Each side of an underwater vehicle has two propellers, one above the other, that need ducts. The ducts also hold the hull's rear end to the deck of a wheeled skid.

Datum: hull axis at the keyway, x aft.
- Hull: 110 mm outside, with a keyway in each side, 30 mm along x, 8 mm wide and 1.5 mm deep.
- Propellers: 61 mm across, hubs from x = 2 to 15.5 with the blades within that length, axes 90 mm from the hull's axis, 24° above and below level.
- Deck: 79 mm below the axis, with 4.5 mm holes at x = -17, 30 mm to each side.
- Handle: a 10 mm plate on the centre plane above the hull, with a 5.5 mm hole at x = -17, 64 mm up.
- Thrust: 15 N a propeller, ahead or astern.
- 40 a year, both sides together; no budget for moulds.

Without a mould, a shape with two ducts, a band and feet is best printed. PA12 powder needs no supports and stands up to water.

The throat is 63.5 mm, 1.25 mm clear round the blades. Each duct is 72 mm across and 40 mm long. The axes are 73 mm apart, so the ducts nearly touch, and a bridge and a 7 mm gusset tie them to a 4 mm half band on the hull. A key on the band reaches 1.2 mm into the keyway and sets the ducts in line with the propellers.

One print serves both sides, turned half round about the hull's axis. Each half has an ear above and one below. One ear has a counterbore for an M5 head and the other a pocket for its nut, so two halves always pair up. The ears stop 5.5 mm from the centre plane and the upper ones take the handle between them. Both have a hole for an M4 insert, and the lower one stands on the deck.

The part in CadQuery (millimetres):

```python
"""Duct pair. Two ducts on a half band; the two halves are drawn round the hull, and their lower ears stand on the deck.

x = 0 is the front of the ducts, 11 ahead of the keyway's middle, from which the brief measures.
"""

from math import cos, radians, sin
import cadquery as cq


def polar(radius, angle):
    return radius * cos(radians(angle)), radius * sin(radians(angle))


CLEAR = {2: 2.4, 3: 3.4, 4: 4.5, 5: 5.5, 6: 6.6}  # ISO 273
SIDES = (-1, 1)
DECK_Z = 122
HULL_Z = 201
HULL_D = 110
POD_RADIUS, POD_ANGLES = 90, (66, 114, -66, -114)
KEY_X, KEY_SIZE, KEY_DEPTH = 223, (30, 8), 1.5  # a keyway in each side sets the ducts in line with the propellers
HANDLE_T = 10
DUCT_X, DUCT_LENGTH = 212, 40
DUCT = [(72, 0, 1.5), (72, 16, 60), (68.5, DUCT_LENGTH, 1), (63.5, DUCT_LENGTH, 1), (63.5, 8, 20), (65.5, 0, 1.3)]
BAND_T, BAND_X, SADDLE_END, SADDLE_EDGE, BRIDGE, DUCT_MOUTH = 4, (-13, 3), 32, 42, (70, 97, 26), 66
GUSSET, GUSSET_T = [(BAND_X[0], HULL_D / 2), (BAND_X[1], HULL_D / 2), (BAND_X[1], BRIDGE[1]), (BAND_X[0], BRIDGE[0] + 12, 10)], 7
EAR_ROOT, EAR_WIDTH, EAR_SCREW_X, EAR_SCREW_Z, EAR_SEAT, EAR_FOOT_Y = 40, 37, -6, 64, 15, 30
EAR_GAP, EAR_POCKET = HANDLE_T + 1, 8.4  # across the flats, for an M5 nut


def outline(points):
    """A flat outline with its corner radii."""
    flat = cq.Sketch().polygon([p[:2] for p in points + points[:1]])
    for x, y, radius in (p for p in points if len(p) > 2):
        flat = flat.reset().vertices(cq.NearestToPointSelector((x, y, 0))).fillet(radius)
    return flat.reset()


def rod(d, low, high, at=(0, 0)):
    """A cylinder along x, at (y, z)."""
    return cq.Workplane("YZ", origin=(low, *at)).circle(d / 2).extrude(high - low)


def block(xs, ys, zs):
    return (
        cq.Workplane("XY")
        .box(xs[1] - xs[0], ys[1] - ys[0], zs[1] - zs[0], centered=False)
        .translate((xs[0], ys[0], zs[0]))
    )


centres = [polar(POD_RADIUS, s * (90 - POD_ANGLES[0])) for s in SIDES]
ear, band = HULL_Z - DECK_Z, HULL_D + 2 * BAND_T

ducts = (
    rod(band, BAND_X[0], SADDLE_END)
    .cut(block((BAND_X[1], DUCT_LENGTH), (0, SADDLE_EDGE), (-ear, ear)))
    .cut(block((-DUCT_LENGTH, DUCT_LENGTH), (-ear, EAR_GAP / 2), (-ear, ear)))
)
for side in SIDES:
    profile = outline([
        (EAR_GAP / 2, side * EAR_ROOT),
        (EAR_WIDTH, side * EAR_ROOT),
        (EAR_WIDTH, side * ear, 3),
        (EAR_GAP / 2, side * ear, 1),
    ])
    ducts = ducts.union(
        cq.Workplane("YZ", origin=(BAND_X[0], 0, 0)).placeSketch(profile).extrude(BAND_X[1] - BAND_X[0])
    )
ducts = ducts.union(block((2, SADDLE_END), BRIDGE[:2], (-BRIDGE[2] / 2, BRIDGE[2] / 2)))
ducts = ducts.union(cq.Workplane("XY").placeSketch(outline(GUSSET)).extrude(GUSSET_T / 2, both=True))

duct_section = outline([(x, d / 2, radius) for d, x, radius in DUCT])
for y, z in centres:
    duct = (
        cq.Workplane("XY", origin=(0, y, z))
        .placeSketch(duct_section)
        .revolve(360, (0, 0, 0), (1, 0, 0))
    )
    ducts = ducts.cut(rod(DUCT_MOUTH, 0.5, DUCT_LENGTH, (y, z))).union(duct)
ducts = ducts.cut(rod(HULL_D, -DUCT_LENGTH, 2 * DUCT_LENGTH))

key = (
    cq.Workplane("XZ", origin=(KEY_X - DUCT_X, HULL_D / 2 - KEY_DEPTH + 0.3, 0))
    .slot2D(KEY_SIZE[0] - 1, KEY_SIZE[1] - 0.3)
    .extrude(-KEY_DEPTH)
)
ducts = ducts.union(key)

# ear screws: clearance through both, a head recess in one and a nut pocket in the other
ear_face = cq.Workplane("XZ", origin=(EAR_SCREW_X, EAR_WIDTH, 0))
ducts = ducts.cut(
    ear_face.pushPoints([(0, s * EAR_SCREW_Z) for s in SIDES]).circle(CLEAR[5] / 2).extrude(EAR_WIDTH)
)
ducts = ducts.cut(ear_face.center(0, EAR_SCREW_Z).circle(9.5 / 2).extrude(EAR_WIDTH - EAR_SEAT))
for s in SIDES:
    ducts = ducts.cut(
        cq.Workplane("XY", origin=(EAR_SCREW_X, EAR_FOOT_Y, s * ear)).circle(5 / 2).extrude(-s * 8)
    )
pocket = (
    cq.Workplane(cq.Plane((EAR_SCREW_X, EAR_SEAT, -EAR_SCREW_Z), (0, 0, 1), (0, 1, 0)))
    .polygon(6, EAR_POCKET / cos(radians(30)))
    .extrude(EAR_WIDTH - EAR_SEAT)
)
ducts = ducts.cut(pocket)

result = ducts
```
